Two coil springs press each drive wheel down, one after the other. This piece sits between them and decides when the stiff one joins in. Measure downward from the top of a fixed 3 mm steel bracket, along the springs' axis.

- Bracket: a 14.5 mm hole. You slide in it, and hang from its top face at rest.
- Stiff spring: 24 mm outside, 3.5 mm wire, 42 mm long as fitted, between the bracket's underside and you.
- Soft spring: 24 mm outside, 2 mm wire, upper end at 49 mm. It pushes up with 75 N, or 55 N when the wheel hangs.
- Wheel's seat: face at 72 mm, 18.8 mm across. It must meet you after rising 1 mm, then lift you 9 mm, against 89 to 404 N.
- Guide pin: 8 mm, top at 51 mm. It moves with the wheel and must still guide you when that drops 10 mm.

No grease; indoor dust. We need 2,000 a year.

It slides dry on a steel pin and a sheet's edge, which suits acetal. Every feature is round, so at 2,000 a year I turn it from rod and save a mould.

From below, a 19 mm nose fills the soft spring's 20 mm bore and ends at 71 mm, which leaves the 1 mm gap. A 24 mm flange, 4 mm thick, parts the springs. Above it, a 16.6 mm spigot centres the stiff spring, whose bore is 17 mm. The 14 mm stem passes the bracket, and a groove at its top face takes a 9 mm E-clip. In the robot the clip holds only the springs' difference, 89 − 55 = 34 N at most. While the bracket is off the robot, no soft spring pushes back and the clip holds all 89 N; on the groove's 90 mm² wall, less the clip's opening, that is still under 2 MPa.

The bore is 8.3 mm wide and 23 mm deep. The pin stands 20 mm inside at ride height and 10 mm at full droop, and keeps 2 mm of room above it when the nose lands. The soft spring, 1 mm shorter by then, still carries 77 N of the 404 N. Inside its chamfers the nose bears the rest on 144 mm²: (404 − 77) / 144 = 2.3 MPa.

CAD program (OpenSCAD, mm):

```openscad
/* Plunger. It hangs on its clip while the soft spring works alone; once the wheel has risen by the gap under its nose, it goes up against the load spring.

The solid stands on its nose at z = 0, z runs up, and the bracket's top face lies at z = 71. Names that end in _Z are heights above the ground. */

$fn = 96;
eps = 0.01;

BASE_Z = 102;
BASE_T = 3;
FLOOR_Z = BASE_Z + BASE_T;
BRACKET_Z = 37;
BRACKET_H = BASE_Z - BRACKET_Z;
BRACKET_TOP = FLOOR_Z + BRACKET_H;
CLIP = [18.5, 9, 1.1];  // DIN 6799
CLIP_GROOVE = 1.2;
CLAMP_T = 16;
WHEEL_R = 70;
SHAFT_FLAT = 7;
SEAT_Z = WHEEL_R + SHAFT_FLAT + CLAMP_T;
SEAT_T = 2;
SEAT_SPIGOT = 3;
NOSE_GAP = 1;
PIN_D = 8;
PLUNGER_Z = SEAT_Z + SEAT_T + SEAT_SPIGOT + NOSE_GAP;
PLUNGER_D = 14;
PLUNGER_L = 77;
PLUNGER_FLANGE = 4;
PLUNGER_NOSE = [19, 22];
PLUNGER_BORE = [PIN_D + 0.3, 23];
PLUNGER_SPIGOT = [16.6, 4];
PLUNGER_LEAD = 1;
LOAD_SPRING_D = 24;  // one a wheel, 35 N/mm, 89 N as fitted

nose = PLUNGER_NOSE[0];
flange = PLUNGER_NOSE[1];
bore = PLUNGER_BORE[0];
deep = PLUNGER_BORE[1];
spigot = PLUNGER_SPIGOT[0];
high = PLUNGER_SPIGOT[1];
groove = BRACKET_TOP - PLUNGER_Z;

module cone(d1, d2, start, end) {
    translate([0, 0, start])
        cylinder(d1 = d1, d2 = d2, h = end - start);
}

module disc(d, start, end) {
    cone(d, d, start, end);
}

module stem() {
    difference() {
        union() {
            disc(PLUNGER_D, flange, PLUNGER_L - PLUNGER_LEAD);
            cone(PLUNGER_D, PLUNGER_D - 2 * PLUNGER_LEAD, PLUNGER_L - PLUNGER_LEAD, PLUNGER_L);
        }
        difference() {
            disc(PLUNGER_D + 1, groove, groove + CLIP_GROOVE);
            disc(CLIP[1], groove - eps, groove + CLIP_GROOVE + eps);
        }
    }
}

module plunger() {
    difference() {
        union() {
            cone(nose - 2 * PLUNGER_LEAD, nose, 0, PLUNGER_LEAD);
            disc(nose, PLUNGER_LEAD, flange);
            disc(LOAD_SPRING_D, flange, flange + PLUNGER_FLANGE);
            disc(spigot, flange, flange + PLUNGER_FLANGE + high);
            stem();
        }
        disc(bore, -eps, deep);
        cone(bore + 2 * (PLUNGER_LEAD + eps), bore, -eps, PLUNGER_LEAD);
    }
}

plunger();
```
